Face of a toy hand controller that stores a small quadcopter. Datum: the controller's back under the bay's centre, z up, far edge +y; mm.

- Aircraft: 43 square, 20.1 high, on feet at a 32 square; blades overhang sideways above the face. Floor near z 17.
- Rear housing: seam z 15, 113 x 75. Its posts, 1.5 x 1.9, rise to z 33.7 at (±36.1, 20.85).
- Lid: 67 x 49; 3 mm pins to x ±36.8 on axis y 23.4, z 32.2; opens 160°. Latch 7.4 wide at y -25.2, hooking at z 29.15. Two locating tabs, 1.1 x 3, at (±33, -18.7), down to z 29.
- Board top z 15.1; 2 mm screws at (±47.5, 9.3), (±44, -30), (±29, 17.5), tips z 21.9.
- Stick domes: radius 12.3 about (±35, 0, 22), stems 6.8, tilt 25°.
- Buttons: 7 at (±43.5, 16); 5 at (±46.7, -12.3), (±46.7, -20), (±38.4, -20).
- Lamp: 3 mm, at (0, 14.8).
- 200,000 a year; low tooling cost.

One ABS moulding with 1.6 mm walls forms face, bay and all seats. Where the face is sunk 0.5 mm, round the sticks and under the lid, 1.1 mm is left. The bay is 45 x 44.4 mm at the face, and four recesses 0.4 mm deep keep the feet from sliding.

The hinge decides the tooling. Closed bearings would need side slides. Here each lid pin slides in from the near side under a hood, and the rear housing's post then rises through a window behind it. Everything opens along the mould's draw.

The sticks run in spherical seats of 12.6 mm radius, 0.3 mm clear of the domes. Their 16.8 mm holes meet the 6.8 mm stems just past 25 degrees, so the face is the stop.

Button holes leave about 0.25 mm all round. Bosses end on the board's top with 1.6 mm pilots, so the screws get 6.8 mm of depth. The latch hooks under the face with 0.25 mm of play.

The part in FreeCAD (millimetres):

```python
"""Front housing."""

import math
import FreeCAD as App
import Part
from FreeCAD import Vector

SPACING = 32  # motor to motor
DRAFT = 1.5
FACE, SPLIT, WALL = 31, 15, 1.6  # heights of face and seam above the back, and thickness of the walls
RIM = [(30.5, 25.6, 4), (36, 28.3, 9), (50, 27, 14), (57.8, 17, 6), (54.4, 11.5, 4), (54.6, -29, 10), (55.5, -33, 8), (55.3, -45.2, 8.5), (32, -46.8, 4), (28.6, -44.3, 4)]
BROW = [(31, 25.3, 4), (37.5, 25.8, 9), (46.5, 23, 12), (54.4, 16, 5), (52.8, 11, 4), (52.8, -26, 10), (53.3, -30, 8), (53.2, -35.8, 3), (33.5, -39.4, 3), (30, -35.2, 3)]
SWELL = [(15, 0), (19, 0.02), (23, 0.1), (26, 0.27), (28.3, 0.52), (30, 0.8), (31, 1)]  # z, and share of the way from rim to brow
HUMPS = [([(37, 21.6, 0.5), (45.5, 20.4, 8), (49, 17.2, 10), (57, 14, 1), (57, 30, 1), (37, 30, 1)], (0.6, 1.4)),
         ([(31, -45, 1), (57, -45, 1), (57, -31, 1), (31, -33, 2)], (1.5, -3))]
HUMP_H = 1
PANEL = [(50.6, 8, 2), (50.6, -25.6, 2)]
PANEL_Z = FACE - 0.5
BAY = [(22.5, 22.2, 1.8), (22.5, 12.6, 1.8), (13.3, 10, 10.3), (13.3, -10, 10.3), (22.5, -12.6, 1.8), (22.5, -22.2, 1.8)]
BAY_Z, FLOOR_T = 17, 1.5  # height of the bay's floor above the back, and its thickness
POCKET_W, POCKET_L, POCKET_DEPTH, RECESS_D, RECESS_DEPTH, PIP_Y, PIP_D = 20, 21, 1.4, 8, 0.4, -19.5, 3.5
SCOOP_Y, SCOOP_HALF, SCOOP_R, SCOOP_DEPTH = -30.2, 29, 5, 1.7
STICK_X, STICK_HOLE, RING_D, RING_TOP = 35, 16.8, 21.4, FACE + 0.8
PIVOT_Z = 22
BALL_R = 12.3
LARGE_D = 7
SMALL_D = 5
BUTTON_GAP = 0.25
LARGE_AT, SMALL_AT = [(43.5, 16)], [(46.7, -12.3), (46.7, -20), (38.4, -20)]
LID = [(33.6, 23.6, 4), (33.6, 13.3, 4.5), (15.7, 8.2, 10.3), (15.7, -8.2, 10.3), (33.6, -13.3, 4.5), (33.6, -25.2, 5)]
LID_T = 1.2
REST_ANGLE = 30
HINGE_Y = 23.4
HINGE_Z = FACE + 1.2
HINGE_D = 3
HINGE_X = 36.8
HINGE_PLAY = 0.1
LUG_X, HOOD_Y, HOOD_W, HOOD_T = 34, HINGE_Y - 0.8, 3.8, 1.1  # each pin slides from the near side under the hood of a lug
KEEPER_W = 1.9
KEEPER_Y = HINGE_Y - HINGE_D / 2 - HINGE_PLAY - KEEPER_W / 2
NOTCH_W = 10.6
LATCH_Z = 27.4
LID_TAB_Y = -18.7
LID_TAB_L = 3
LED_Y = 14.8
LED_D = 3
MAIN_Z = 13.9
MAIN_T = 1.2
MAIN_TOP = MAIN_Z + MAIN_T
CASE_SCREWS, BOARD_SCREWS = [(47.5, 9.3), (44, -30)], [(29, 17.5)]
CASE_PILOT = 1.6
BOSS_D = 4


def lean(height, angle=DRAFT):
    return height * math.tan(math.radians(angle))


def rounded(corners, z=0.0):
    """A closed wire at height z from its corners (x, y, radius)."""
    points = [Vector(x, y, z) for x, y, r in corners]
    arcs = []
    for before, point, after, corner in zip(points[-1:] + points, points, points[1:] + points[:1], corners):
        r = corner[2]
        a, b = (before - point).normalize(), (after - point).normalize()
        half = a.getAngle(b) / 2
        reach = r / math.tan(half)
        middle = point + (a + b).normalize() * (r / math.sin(half) - r)
        arcs.append((point + a * reach, middle, point + b * reach, r))
    edges = []
    for last, (start, middle, end, r) in zip(arcs, arcs[1:] + arcs[:1]):
        edges.append(Part.LineSegment(last[2], start).toShape())
        if r:
            edges.append(Part.Arc(start, middle, end).toShape())
    return Part.Wire(edges)


def turned(points, rounds=()):
    """A solid of revolution about z through (radius, z) points; rounds: (index of a point, radius)."""
    radii = dict(rounds)
    half = Part.Face(rounded([(x, z, radii.get(index, 0)) for index, (x, z) in enumerate(points)]))
    half.rotate(Vector(0, 0, 0), Vector(1, 0, 0), 90)
    return half.revolve(Vector(0, 0, 0), Vector(0, 0, 1), 360)


def peg(d, z0, z1, angle=DRAFT):
    """A round boss or core pin, d across at z0 and slimmer toward z1."""
    return turned([(0, z0), (d / 2, z0), (d / 2 - lean(abs(z1 - z0), angle), z1), (0, z1)])


def pad(w, l, z0, z1, r=0, at=(0, 0), angle=DRAFT):
    """A block or pocket, w by l at z0 and smaller toward z1."""
    less = lean(abs(z1 - z0), angle)
    wires = []
    for z, inset in ((z0, 0), (z1, less)):
        x, y = w / 2 - inset, l / 2 - inset
        radius = r - inset if r else 0
        wires.append(rounded([(at[0] + i * x, at[1] + j * y, radius) for i, j in ((-1, -1), (1, -1), (1, 1), (-1, 1))], z))
    return Part.makeLoft(wires, True, True)


def both(points):
    """Points of the right half, and their mirror images."""
    return [(way * x, y) for way in (1, -1) for x, y in points]


def placed(solid, points):
    """Copies of a solid, moved to each of the points."""
    return [solid.translated(Vector(x, y, 0)) for x, y in points]


def outline(half, z, inset=0.0):
    """A symmetric outline from the corners (x, y, radius) of its right half, listed from far to near."""
    corners = [*half, *[(-x, y, r) for x, y, r in reversed(half)]]
    moved = []
    for before, (x, y, r), after in zip(corners[-1:] + corners, corners, corners[1:] + corners):
        a = Vector(x - before[0], y - before[1], 0).normalize()
        b = Vector(after[0] - x, after[1] - y, 0).normalize()
        shift = inset / (1 + a.dot(b))
        radius = r + math.copysign(1, a.cross(b).z) * inset
        moved.append((x + (a.y + b.y) * shift, y - (a.x + b.x) * shift, max(radius, 0.2)))
    return rounded(moved[::-1], z)


def tub(half, z0, z1, inset=0.0, angle=DRAFT):
    """An outline drawn from z0 to z1, and smaller toward z1."""
    return Part.makeLoft([outline(half, z0, inset), outline(half, z1, inset + lean(abs(z1 - z0), angle))], True, True)


def case(inset=0.0):
    """The body of the front housing; with an inset, the room inside it."""
    squeeze = 1 - inset / abs(SWELL[-1][0] - SPLIT)
    wires = []
    for z, share in SWELL:
        half = [tuple(p + share * (q - p) for p, q in zip(a, b)) for a, b in zip(RIM, BROW)]
        wires.append(outline(half, SPLIT + (z - SPLIT) * squeeze, inset + lean(abs(z - SPLIT))))
    return Part.makeLoft(wires, True, False, False, 8)


def scoop(more=0.0):
    r = SCOOP_R + more
    end, slant = SCOOP_HALF + r, r * math.sqrt(0.5)
    half = Part.Wire([
        Part.LineSegment(Vector(-end, 0, 0), Vector(end, 0, 0)).toShape(),
        Part.Arc(Vector(end, 0, 0), Vector(SCOOP_HALF + slant, 0, slant), Vector(SCOOP_HALF, 0, r)).toShape(),
        Part.LineSegment(Vector(SCOOP_HALF, 0, r), Vector(-SCOOP_HALF, 0, r)).toShape(),
        Part.Arc(Vector(-SCOOP_HALF, 0, r), Vector(-SCOOP_HALF - slant, 0, slant), Vector(-end, 0, 0)).toShape(),
    ])
    capsule = Part.Face(half).revolve(Vector(0, 0, 0), Vector(1, 0, 0), 360)
    return capsule.translated(Vector(0, SCOOP_Y, FACE + SCOOP_R - SCOOP_DEPTH))


def bay(wall=0.0):
    """The aircraft's bay; with a wall, the solid round it."""
    return tub(BAY, FACE, BAY_Z - min(wall, FLOOR_T), -wall)


def pocket(wall=0.0):
    return pad(POCKET_W + 2 * wall, POCKET_L + 2 * wall, BAY_Z, BAY_Z - POCKET_DEPTH - min(wall, FLOOR_T), r=2 + wall, angle=5)


def lid_rest(wall=0.0):
    """The slope behind the hinge on which the open lid lies; with a wall, the solid under it."""
    drop = FACE - BAY_Z
    near = HINGE_Y - wall / math.cos(math.radians(REST_ANGLE))
    points = [(0, 0), (lean(drop, REST_ANGLE), -drop), (drop, -drop), (drop, 1), (0, 1), (0, 0)]
    profile = Part.makePolygon([Vector(-HINGE_X, near + y, PANEL_Z + z) for y, z in points])
    wedge = Part.Face(profile).extrude(Vector(2 * HINGE_X, 0, 0))
    return wedge.common(pad(2 * (LUG_X + wall) - 0.2, 2 * drop, FACE + 1, SPLIT, at=(0, HINGE_Y), angle=0.7))


def humps():
    raised = []
    for foot, shift in HUMPS:
        hump = Part.Face(rounded(foot, FACE)).extrude(Vector(*shift, HUMP_H) * 2)
        raised += [hump, hump.mirror(Vector(0, 0, 0), Vector(1, 0, 0))]
    top = tub(BROW, FACE, FACE + HUMP_H, lean(FACE - SPLIT) + 0.05, 35)
    return [solid for hump in raised for solid in hump.common(top).Solids]


def latch_notch():
    return pad(NOTCH_W, 5, FACE + 1, LATCH_Z - 0.6, at=(0, LID[-1][1] - 0.2 + 2.5), angle=1)


def tab_slots():
    return [pad(LID_T + 0.5, LID_TAB_L + 0.8, FACE, FACE - WALL, at=at) for at in both([(LID[0][0] - LID_T / 2, LID_TAB_Y)])]


def front_openings():
    """What opens from inside the front housing: stick seats, button holes, the lamp's hole, and a window under each hinge's hood."""
    under, lamp, bore, near = FACE - WALL, LED_D / 2, HINGE_D / 2 + HINGE_PLAY, KEEPER_Y - KEEPER_W / 2 - HINGE_PLAY
    seat = Part.makeSphere(BALL_R + 0.3, Vector(0, 0, PIVOT_Z), Vector(0, 0, 1), 20, 50, 360)
    seat = seat.fuse(peg(STICK_HOLE, under, RING_TOP, 0))
    openings = placed(seat, both([(STICK_X, 0)]))
    for d, places in ((LARGE_D, LARGE_AT), (SMALL_D, SMALL_AT)):
        openings += placed(peg(d + 2 * BUTTON_GAP + 0.05, under, FACE, 1), both(places))
    openings += placed(turned([(0, SPLIT), (lamp + 0.6, SPLIT), (lamp + 0.6, MAIN_TOP + 1.1), (lamp + 0.15, MAIN_TOP + 1.1), (lamp + 0.15, BAY_Z), (0, BAY_Z)]), [(0, LED_Y)])
    length = 2 * (HINGE_X + 1)
    corner = Part.makeBox(length, 2 * bore, 2 * bore, Vector(-length / 2, HINGE_Y, HINGE_Z))
    corner = corner.cut(Part.makeCylinder(bore, length, Vector(length / 2, HINGE_Y, HINGE_Z), Vector(-1, 0, 0)))
    for way in (1, -1):
        wires = []
        for z, half in ((PIVOT_Z, 1.13), (HINGE_Z + bore, 1)):
            x, y = way * (HINGE_X - 0.8), (near + HINGE_Y + bore) / 2
            deep = (HINGE_Y + bore - near) / 2 + half - 1
            wires.append(rounded([(x - half, y - deep, 0), (x + half, y - deep, 0), (x + half, y + deep, 0), (x - half, y + deep, 0)], z))
        openings.append(Part.makeLoft(wires, True, True).cut(corner))
    return openings


under, bore = FACE - WALL, HINGE_D / 2 + HINGE_PLAY

room = case(WALL)
room = room.cut(bay(WALL))
room = room.cut(pad(2 * (BAY[0][0] + WALL) - 4, 8, FACE, BAY_Z - FLOOR_T, at=(0, RIM[0][1])))
room = room.cut([scoop(WALL), lid_rest(LID_T)])
room = room.cut(placed(peg(BOSS_D + 0.5, FACE, MAIN_TOP, 1), both(CASE_SCREWS + BOARD_SCREWS)))

lugs = []
for at in both([((HINGE_X + 1.6 + LUG_X) / 2, HOOD_Y + HOOD_W / 2)]):
    lug = pad(HINGE_X + 1.6 - LUG_X, HOOD_W + 0.3, PIVOT_Z, HINGE_Z + bore + HOOD_T, r=0.6, at=at, angle=0.7)
    lugs.append(lug.cut(room))

bearing_l = HINGE_X - LUG_X - 0.7
sides = Part.makePolygon([Vector(0, y, z) for y, z in ((bore, 0), (bore + 0.04, 3), (-HINGE_D - 0.3, 3), (-HINGE_D - 0.2, -bore), (0, -bore))])
seat = Part.Arc(Vector(0, 0, -bore), Vector(0, bore * math.sqrt(0.5), -bore * math.sqrt(0.5)), Vector(0, bore, 0)).toShape()
bearing = Part.Face(Part.Wire(sides.Edges + [seat])).extrude(Vector(bearing_l, 0, 0))

housing = case().cut(room)
housing = housing.fuse([pocket(WALL), *humps()]).removeSplitter()
housing = housing.cut(tub(PANEL, FACE + 1, PANEL_Z, angle=10))
housing = housing.cut(tub(LID, FACE + 1, PANEL_Z, -0.6, angle=10))
housing = housing.cut(pad(2 * LUG_X + 1, 7, FACE + 1, PANEL_Z, at=(0, HINGE_Y + 1)))
housing = housing.cut([bay(), pocket()])
housing = housing.cut([scoop(), lid_rest()])
housing = housing.cut(placed(peg(RECESS_D + 0.3, BAY_Z + 0.1, BAY_Z - RECESS_DEPTH, 10), both([(SPACING / 2, -SPACING / 2), (SPACING / 2, SPACING / 2)])))
pip = turned([(0, BAY_Z), (PIP_D / 2, BAY_Z), (PIP_D / 2 - 0.1, BAY_Z + 0.6), (0, BAY_Z + 0.6)], [(2, 0.4)])
ring = turned([(0, PANEL_Z), (RING_D / 2, PANEL_Z), (RING_D / 2 - 0.7, RING_TOP), (0, RING_TOP)], [(2, 1)])
housing = housing.fuse(placed(pip, [(0, PIP_Y)]) + placed(ring, both([(STICK_X, 0)]))).removeSplitter()
pilot = turned([(0, MAIN_TOP), (CASE_PILOT / 2 + 0.3, MAIN_TOP), (CASE_PILOT / 2, MAIN_TOP + 0.5), (CASE_PILOT / 2 - 0.03, MAIN_TOP + 6), (CASE_PILOT / 2 - 0.1, under - 0.2), (0, under - 0.2)])
housing = housing.cut(placed(pilot, both(CASE_SCREWS + BOARD_SCREWS)))
housing = housing.cut([*tab_slots(), latch_notch()])
housing = housing.cut(pad(NOTCH_W - 1, 2, LATCH_Z - 0.6, under, at=(0, LID[-1][1] - 0.1)))  # room for the barb
housing = housing.fuse(lugs).removeSplitter()
for x in (LUG_X - 1, 1 - LUG_X - bearing_l):
    housing = housing.cut(bearing.translated(Vector(x, HINGE_Y, HINGE_Z)))
housing = housing.cut(front_openings())

result = housing.removeSplitter()
Part.show(result)
```
